- Foot of a table-mounted robot arm; it carries the first vertical axis (J1) and takes in the cables.
- Datum: J1 axis at the table, x forward.
- Table: four M10 on a 160 mm square.
- J1 drive: flange 116, spigot 86, twelve M4 on a 108 circle, seated 123 up. Its motor, 80 over the corners, hangs down to 6 above the table.
- On the same level: a stop post with four M6 on a 130 circle, 19° and 31° either side of due right; a cable tray with three M3 at radius 64.3 (−20°, 54°, 128°).
- Seal track ring: bore 148, 8 high, standing at 164. The turret turns from 165 up.
- Rear: connector plate 108 × 124, 112 behind the axis, centred 86 up. Cables rise from it past the drive, held by a saddle on one M4 at (−55.3, −36.9), 124.5 up.
- Below: access to the motor, closed with nothing standing out below the foot.
- Loads: 210 N m tilt, 130 N m about J1; in a crash, 8 kN sideways on the stop post, 74 above its seat.
- Coolant spray, IP67. 4,000 a year.

The base is a closed box with a deck inside, so I cast it in A356 in a steel die with a sand core; 4,000 a year keeps that die busy. Walls are 4.5 mm.

The drive sits on a ring 11 mm thick, milled at 123 mm and bored 86 for the spigot. Beside that ring the deck stops 45 mm behind the axis, which leaves room at the rear for the cables. The stop post's pad runs out to the wall, so its load goes straight into the side.

A foot 190 mm wide takes the anchors. The tilt puts 210 / 0.16 = 1.3 kN on a pair of M10, and 22 mm spot faces seat their washers.

Underneath, a recess 5 mm deep takes the closing plate and its screw heads. It has an O-ring groove, and eight blind M4 threads outside it, so no screw hole leaks inward. On top, a milled spigot of 147.92 mm centres the seal's ring.

CAD program (FreeCAD, mm):

```python
"""Base."""

import math
import FreeCAD as App
import Part
from FreeCAD import Vector

PLAY = 0.04
LEAD = 0.5
EDGE_BREAK = 0.4
PITCH = {3: 0.5, 4: 0.7, 5: 0.8, 6: 1, 8: 1.25, 16: 1.5}
CLEAR = {3: 3.4, 4: 4.5, 5: 5.5, 6: 6.6, 8: 9, 10: 11}
BLEND = 4  # where two forms of a casting meet
DRAFT = 1.5
STOCK = 1.5
WALL = 4.5
J1_FLANGE, J1_CIRCLE, J1_HOLES, J1_SCREW = 116, 108, 12, 4
ADAPTER_THICK = 11
ADAPTER_PILOT = 86
SADDLE_REACH = 16
TRUNK_AT = (-66, -25)
TRUNK_TURN = -48
TRAY_LEG = 10.4
TRAY_LEG_R = 64.3
TRAY_LEGS = (-20, 54, 128)
POST_FOOT = (118, 141)
POST_FOOT_LENGTH = 82
POST_CIRCLE = 130
POST_SCREW_ANGLES = (19, 31)
FOOT, FOOT_HEIGHT, FOOT_CORNER, FOOT_HOLES, FOOT_SEAT = 190, 14, 15, 160, 12
ANCHOR_SEAT = 22  # for a washer ISO 7089, M10
BASE_R, BASE_TOP, BASE_REAR, BASE_REAR_HALF = 84, 164, -112, 62
J1_INPUT_Z, BASE_SPIGOT, BASE_OPENING, WEAR_RING = 134, 8.5, 142, 148
DECK_Z = J1_INPUT_Z - ADAPTER_THICK
BOTTOM_PLATE = 156
BOTTOM_CIRCLE = 145
BOTTOM_OPENING = 124
BOTTOM_RECESS = 5
BOTTOM_O_RING, BOTTOM_GROOVE = (130, 2.5), (3.3, 1.9)  # the plate seats on metal, and squeezes the ring by 24%
PANEL = (108, 124)
PANEL_Z = 86
PANEL_WINDOW = (88, 100)


def polar(r, angle):
    return r * math.cos(math.radians(angle)), r * math.sin(math.radians(angle))


def ring(d, count, start=0.0):
    """Points on a bolt circle."""
    return tuple(polar(d / 2, start + 360 * k / count) for k in range(count))


def corners(width, height):
    return tuple((sx * width / 2, sy * height / 2) for sx, sy in ((1, 1), (-1, 1), (-1, -1), (1, -1)))


def oblong(width, height, r, x=0.0, y=0.0):
    """The circles of a rounded rectangle."""
    return tuple((x + u, y + v, r) for u, v in corners(width - 2 * r, height - 2 * r))


def rise(run, angle):
    return run * math.tan(math.radians(angle))


def contour(circles, inset=0.0):
    """Centre, radius, first and last angle of each arc of the outline round the circles."""
    angles = [math.degrees(math.atan2(b[1] - a[1], b[0] - a[0]) - math.acos((a[2] - b[2]) / math.dist(a[:2], b[:2])))
              for a, b in zip(circles, (*circles[1:], circles[0]))]
    return [(x, y, r - inset, angles[k - 1], angles[k - 1] + (angles[k] - angles[k - 1]) % 360)
            for k, (x, y, r) in enumerate(circles)]


def prism(circles, z, height, inset=0.0):
    """An upright solid whose outline is drawn round the circles."""
    arcs = [[Vector(x, y, z) + Vector(*polar(r, a), 0) for a in (first, (first + last) / 2, last)]
            for x, y, r, first, last in contour(circles, inset)]
    edges = []
    for before, arc in zip((arcs[-1], *arcs), arcs):
        edges.append(Part.LineSegment(before[2], arc[0]).toShape())
        edges.append(Part.Arc(*arc).toShape())
    return Part.Face(Part.Wire(edges)).extrude(Vector(0, 0, height))


def disc(d, z, height, x=0.0, y=0.0):
    return Part.makeCylinder(d / 2, height, Vector(x, y, z))


def discs(d, points, z, height):
    return [disc(d, z, height, x, y) for x, y in points]


def level_edges(shape, z):
    """The edges that lie at one height."""
    return [e for e in shape.Edges if all(abs(v.Z - z) < 0.001 for v in e.Vertexes)]


BOTTOM_SCREWS = ring(BOTTOM_CIRCLE, 8, 22.5)
PANEL_SCREWS = corners(PANEL[0] - 12, PANEL[1] - 12) + ((6 - PANEL[0] / 2, 0), (PANEL[0] / 2 - 6, 0))
TRUNK_SCREW = tuple(a + b for a, b in zip(TRUNK_AT, polar(SADDLE_REACH, TRUNK_TURN)))
TRAY_SCREWS = tuple(polar(TRAY_LEG_R, angle) for angle in TRAY_LEGS)
POST_SCREWS = tuple(polar(POST_CIRCLE / 2, way * angle - 90) for way in (-1, 1) for angle in POST_SCREW_ANGLES)


def base_plan(rear_x):
    return (0, 0, BASE_R), (rear_x + 9, BASE_REAR_HALF - 9, 9), (rear_x + 9, 9 - BASE_REAR_HALF, 9)


def post_pad(inner, outer, z, height, length=POST_FOOT_LENGTH):
    """The part of a ring round J1 that lies under the stop post."""
    pad = disc(outer, z, height).cut(disc(inner, z, height))
    return pad.common(Part.makeBox(length, outer, height, Vector(-length / 2, -outer, z)))


def base_skin():
    lean = rise(FOOT / 2, DRAFT)
    # the front and rear of the foot lean away from y = 0 by the draft
    side = FOOT / 2 - FOOT_CORNER
    middle = FOOT / 2 + lean - FOOT_CORNER / math.cos(math.radians(DRAFT))
    end = middle - rise(side, DRAFT)
    plan = [(middle, 0), (end, side), (-end, side), (-middle, 0), (-end, -side), (end, -side)]
    foot = prism([(x, y, FOOT_CORNER) for x, y in plan], 0, 2 * FOOT_HEIGHT)
    roof = [(-FOOT, -STOCK), (FOOT, -STOCK), (FOOT, FOOT_HEIGHT - lean - 1), (0, FOOT_HEIGHT + lean - 1),
            (-FOOT, FOOT_HEIGHT - lean - 1), (-FOOT, -STOCK)]
    roof = Part.Face(Part.makePolygon([Vector(-FOOT, y, z) for y, z in roof])).extrude(Vector(2 * FOOT, 0, 0))
    foot = foot.common(roof)

    tower = prism(base_plan(BASE_REAR - STOCK), 0, BASE_TOP)
    skin = foot.fuse(tower).removeSplitter()
    # the edges where the tower meets the foot
    seam = [e for e in skin.Edges
            if 0.1 < e.CenterOfMass.z < 2 * FOOT_HEIGHT
            and all(tower.isInside(v.Point, 0.01, True) for v in e.Vertexes)]
    skin = skin.makeFillet(BLEND - 1, seam)

    # connector face
    skin = skin.cut(Part.makeBox(10, 2 * FOOT, BASE_TOP + 20, Vector(BASE_REAR - 10, -FOOT, -10)))

    # top and foot edge breaks
    skin = skin.makeChamfer(EDGE_BREAK, level_edges(skin, BASE_TOP))
    skin = skin.makeChamfer(EDGE_BREAK, level_edges(skin, 0))

    # wear ring seat
    r = WEAR_RING / 2 - PLAY
    spigot = Part.makeCylinder(r, BASE_SPIGOT - LEAD, Vector(0, 0, BASE_TOP))
    lead_in = Part.makeCone(r, r - LEAD, LEAD, Vector(0, 0, BASE_TOP + BASE_SPIGOT - LEAD))
    return skin.fuse(spigot.fuse(lead_in))


def base_room():
    floor = BOTTOM_RECESS + 7
    height = BASE_TOP - WALL - floor
    room = prism(base_plan(BASE_REAR + 3), floor, height, WALL)
    room = room.makeFillet(3, level_edges(room, floor) + level_edges(room, floor + height))

    x, y = TRUNK_SCREW
    for solid in (
        prism(oblong(150, 200, 5, 30), DECK_Z - 10, 7),  # deck, open at the rear for the harness
        disc(J1_FLANGE, DECK_Z - 11, 11 + STOCK),
        prism(((x + 16, y, 5), (x, y, 5)), DECK_Z - 8, 8 + STOCK),  # lug for the harness clamp
    ):
        room = room.cut(solid)

    for space in (
        disc(ADAPTER_PILOT - 2 * STOCK, DECK_Z - 20, 30),
        disc(BOTTOM_OPENING, -STOCK, 20),
        disc(BASE_OPENING, BASE_TOP - 10, 10 + BASE_SPIGOT),
        Part.makeCone(BASE_OPENING / 2 + 3, BASE_OPENING / 2 - 1, 4, Vector(0, 0, BASE_TOP - WALL)),  # no edge where the harness comes up
    ):
        room = room.fuse(space)
    room = room.removeSplitter()

    for solid in (
        post_pad(J1_CIRCLE, 2 * BASE_R, DECK_Z - 11, 10, POST_FOOT_LENGTH + 8),  # the stop post's pad, tied to the wall
        post_pad(J1_CIRCLE, POST_FOOT[1] - 3, DECK_Z - 1, 1 + STOCK),
        *discs(TRAY_LEG, TRAY_SCREWS, DECK_Z - 10, 10 + STOCK),
        *discs(16, BOTTOM_SCREWS, floor - 1, 7),  # these threads lie outside the O-ring, and are blind
    ):
        room = room.cut(solid)

    width, high = PANEL_WINDOW
    window = Part.makeBox(15, width, high, Vector(BASE_REAR - STOCK, -width / 2, PANEL_Z - high / 2))
    window = window.makeFillet(6, [e for e in window.Edges if e.BoundBox.XLength > 1])
    return room.fuse(window).removeSplitter()


def blind_thread(d, depth, x, y, z):
    """A tapped hole that goes up from z, with the drilled hole under its thread."""
    drill = round(d - PITCH[d], 2)
    deep = depth + 2 * PITCH[d]
    return [disc(d, z, depth, x, y),
            disc(drill, z, deep, x, y),
            Part.makeCone(drill / 2, 0, rise(drill / 2, 20), Vector(x, y, z + deep))]


cuts = []

# bottom plate recess
cuts.append(disc(BOTTOM_PLATE + 1, 0, BOTTOM_RECESS))

# O-ring groove
groove_width, groove_depth = BOTTOM_GROOVE
cuts.append(disc(BOTTOM_O_RING[0] + 2 * groove_width, BOTTOM_RECESS, groove_depth).cut(
    disc(BOTTOM_O_RING[0], BOTTOM_RECESS, groove_depth)))

# bottom plate threads
for x, y in BOTTOM_SCREWS:
    cuts += blind_thread(4, 8.6, x, y, BOTTOM_RECESS)

# anchor holes
cuts += discs(CLEAR[10], corners(FOOT_HOLES, FOOT_HOLES), 0, FOOT_HEIGHT)

# deck
cuts.append(disc(J1_FLANGE + 1, DECK_Z, STOCK))

# J1 adapter pilot
cuts.append(disc(ADAPTER_PILOT, DECK_Z - 12, 12))
cuts.append(Part.makeCone(ADAPTER_PILOT / 2, ADAPTER_PILOT / 2 + LEAD, LEAD, Vector(0, 0, DECK_Z - LEAD)))

# J1 reducer threads
cuts += discs(J1_SCREW, ring(J1_CIRCLE, J1_HOLES, 180 / J1_HOLES), DECK_Z - 11, 11)

# anchor seats
cuts += discs(ANCHOR_SEAT, corners(FOOT_HOLES, FOOT_HOLES), FOOT_SEAT, 3)

# stop post seat
cuts.append(prism([(*polar(POST_FOOT[1] / 2 - 10.8, angle), 10.5) for angle in range(-130, -49, 16)], DECK_Z, STOCK))

# stop post threads
cuts += discs(6, POST_SCREWS, DECK_Z - 11, 11)

# tray seats
cuts += discs(12, TRAY_SCREWS, DECK_Z, STOCK)

# tray threads
cuts += discs(3, TRAY_SCREWS, DECK_Z - 10, 10)

# connector plate threads
cuts += [Part.makeCylinder(2, 8, Vector(BASE_REAR, y, PANEL_Z + z), Vector(1, 0, 0)) for y, z in PANEL_SCREWS]

# harness clamp thread
cuts.append(disc(4, DECK_Z - 8, 8 + STOCK, *TRUNK_SCREW))

part = base_skin().cut(base_room())
for cut in cuts:
    part = part.cut(cut)

result = part.removeSplitter()
Part.show(result)
```
